- Job: swings out the small door of a drive tray when its catch lets go. 140,000 a year.
- Datum: the door's pivot pin, 2.5 diameter, upright; x right, y back, with the door closed.
- Along the pin there is 10.6 mm between two ribs of the door.
- On the tray it can bear on a wall whose right face is at x -9.6, from y 10 to 25.
- On the door it can bear on the flat back of the face, at y -3.8, to the right of the pin.
- Torque: 200 to 300 Nmm with the door shut, and still 100 Nmm with it 24 degrees open. A finger also presses the shut door 1.9 degrees further in.
- Indoors, 0 to 40 °C, beside electronics; no grease.

A torsion coil round the pivot pin needs no room of its own, and its two legs reach both bearing faces. I coil it from 1.4 mm stainless spring wire, which needs no plating.

The mean diameter is 5.4, so 4.0 inside, which leaves room round the 2.5 pin as the coil winds up. With 6.2 turns at a pitch of 1.45 it is 10.4 long in the 10.6 space. The legs bend too, and count as (16.2 + 22) / (3π x 5.4), about 0.75 of a turn. The rate is 190,000 x 1.4⁴ / (67.8 x 5.4 x 6.95), about 290 Nmm per radian. Wound up 48 degrees when shut, it gives about 240 Nmm; 24 degrees open, half of that is left. Nominal bending stress when shut is about 900 MPa, which suits hard-drawn spring wire.

The program draws the spring in place behind the shut door, already wound up. It must be made with 48 degrees less in the coil: 6 turns and 17 degrees, at a mean diameter of 5.5.

The 16.2 leg runs back to the tray's wall. The 22 leg lies along the door, and pushes it near its tip with about 11 N.

The part in FreeCAD (millimetres):

```python
"""Door spring, drawn wound up behind the shut door; the free coil has 48 degrees less."""

import math

import FreeCAD as App
import Part
from FreeCAD import Vector

DOOR_SPRING = dict(wire=1.4, radius=2.7, pitch=1.45, start=204, wound=6 * 360 + 65, legs=(16.2, 22))


def rise(pitch, wound, **_):
    return pitch * wound / 360


def spring_path(radius, pitch, start, wound, legs, **_):
    coil = Part.makeHelix(pitch, rise(pitch, wound), radius)
    coil.rotate(Vector(0, 0, 0), Vector(0, 0, 1), start)
    ways = [
        Vector(-math.sin(a), math.cos(a), 0)
        for a in (math.radians(start), math.radians(start + wound))
    ]
    return coil, ways[0] * -legs[0], ways[1] * legs[1]


sizes = DOOR_SPRING

coil, first, last = spring_path(**sizes)
start = math.radians(sizes["start"])
radius = sizes["radius"]
section = Part.makeCircle(
    sizes["wire"] / 2,
    Vector(radius * math.cos(start), radius * math.sin(start), 0),
    Vector(
        -2 * math.pi * radius * math.sin(start),
        2 * math.pi * radius * math.cos(start),
        sizes["pitch"],
    ),
)
spring = coil.makePipeShell([Part.Wire(section)], True, True)

ends = sorted(
    (face for face in spring.Faces if isinstance(face.Surface, Part.Plane)),
    key=lambda face: face.CenterOfMass.z,
)
legs = [ends[0].extrude(first), ends[-1].extrude(last)]
for leg in legs:
    spring = spring.fuse(leg)

result = spring
Part.show(result)
```
